This is the last gear of a robot's wheel drive, with whatever carries its torque to the wheel: 0.15 N m at 85 rpm, 0.6 N m stalled. Datum: its axis, z toward the lid, z 0 at the outside of the case floor.

An acetal pinion of module 0.8, 12 teeth, shifted +0.3, drives it at 24 mm centres and a ratio of 4, z 2.5 to 6.7. Above z 6.7 that pinion's own wheel comes within 9.2 mm of our axis. The case floor's inner face is z 2, with a hole of 8.4. A bronze bush, bore 8, lies from z −9 to −1. The lid has a 6.1 bore from z 10.5 to 12. The wheel has a hexagon socket, 6.06 across flats, from z −9.4 to −15.5, and a 2.9 screw from its far side reaches z −8. The floor presses the wheel up with 16 N at z −10.5. Make 200,000 a year.

Gear, axle and hexagon are one moulding, so no joint between them can slip. I take PA6, which runs well against an acetal pinion.

The ratio of 4 asks for 48 teeth, shifted −0.3 to keep the 24 mm centres. They are 3.7 mm wide. Inside them the web is 2.2 mm thick, and above it only an 8 mm hub goes on toward the lid, well clear of the neighbouring wheel. A 10 mm collar runs 0.1 mm off the case floor.

The shaft starts at 7.97 mm and tapers slightly toward the hexagon for the mould. A 5.9 mm journal runs in the lid, so the gear is held on both sides. The axle is cored from both ends to keep the walls even; the wheel end's core is the screw's 2.3 mm hole.

The hexagon is weakest in torsion: 600 N mm over about 41 mm³ gives 15 MPa at stall. Bending, 16 N × 1.5 mm, adds little.

The model, in CadQuery:

```python
"""Axle gear. The last wheel, in one with the axle and its hexagon."""

import math
import cadquery as cq

DRAFT, FIT_DRAFT = 0.6, 0.53
PILOT = 2.3
LID_Z = 10.5
LID_T = 1.5
PLANE_A = (2.5, 6.2)
HUB_ENDS = (2.1, 10.4)
STAGES = [(0.5, 12, 44), (0.6, 12, 48), (0.8, 12, 48)]  # module, pinion, wheel
SHIFT = 0.3
BACKLASH = 0.1
SHAFT_D = 8
HEX = 6


def polar(r, angle):
    """A point at that angle from -y toward +x."""
    return r * math.sin(math.radians(angle)), -r * math.cos(math.radians(angle))


def level(z):
    """A horizontal workplane at height z."""
    return cq.Workplane("XY", origin=(0, 0, z))


def gear(plane, module, teeth, shift, turn=0.0):
    """Involute teeth of 20 degrees, the first on +x; turn is in pitches."""
    pitch_r, angle = module * teeth / 2, math.radians(20)
    base, tip, root = pitch_r * math.cos(angle), pitch_r + module * (1 + shift), pitch_r - module * (1.25 - shift)
    thick = module * (math.pi / 2 + 2 * shift * math.tan(angle) - BACKLASH)

    def half(r):
        roll = math.acos(min(base / r, 1))
        return thick / 2 / pitch_r + math.tan(angle) - angle - math.tan(roll) + roll

    def at(r, a):
        return r * math.cos(a), r * math.sin(a)

    low, step = max(base, root), 2 * math.pi / teeth
    middle = (low + tip) / 2
    outline = plane.moveTo(*at(low, turn * step - half(low)))
    for k in range(teeth):
        mid = (k + turn) * step
        outline = (
            outline.threePointArc(at(middle, mid - half(middle)), at(tip, mid - half(tip)))
            .lineTo(*at(tip, mid + half(tip)))
            .threePointArc(at(middle, mid + half(middle)), at(low, mid + half(low)))
        )
        if root < low:
            outline = outline.lineTo(*at(root, mid + half(low))).lineTo(*at(root, mid + step - half(low)))
        if k < teeth - 1:
            outline = outline.lineTo(*at(low, mid + step - half(low)))
    return outline.close()


module, _, teeth = STAGES[2]
web = PLANE_A[1] - 1.5

# Wheel and hub
part = gear(level(PLANE_A[0]), module, teeth, -SHIFT, 0.5).extrude(PLANE_A[1] - PLANE_A[0])
part = part.union(level(HUB_ENDS[0]).circle(10 / 2).extrude(PLANE_A[0] - HUB_ENDS[0]))
part = part.union(level(web).circle(8 / 2).extrude(HUB_ENDS[1] - web, taper=DRAFT))
part = part.union(level(HUB_ENDS[1]).circle(5.9 / 2).extrude(LID_Z + LID_T - HUB_ENDS[1]))

# Axle and its hexagon, with a corner on -y
part = part.union(level(HUB_ENDS[0]).circle((SHAFT_D - 0.03) / 2).extrude(-9.4 - HUB_ENDS[0], taper=FIT_DRAFT))
part = part.union(
    level(-9.4)
    .polyline([polar(HEX / math.sqrt(3), 60 * k) for k in range(6)])
    .close()
    .extrude(-15.5 + 9.4, taper=FIT_DRAFT)
)

# Pilot hole, bore from the top and recess in the wheel
part = part.cut(level(-16).circle(PILOT / 2).extrude(16 - 6.5))
part = part.cut(level(13).circle(3.6 / 2).extrude(-4.5 - 13, taper=DRAFT))
part = part.cut(level(web).circle(32 / 2).circle(8 / 2).extrude(8 - web))

result = part
```
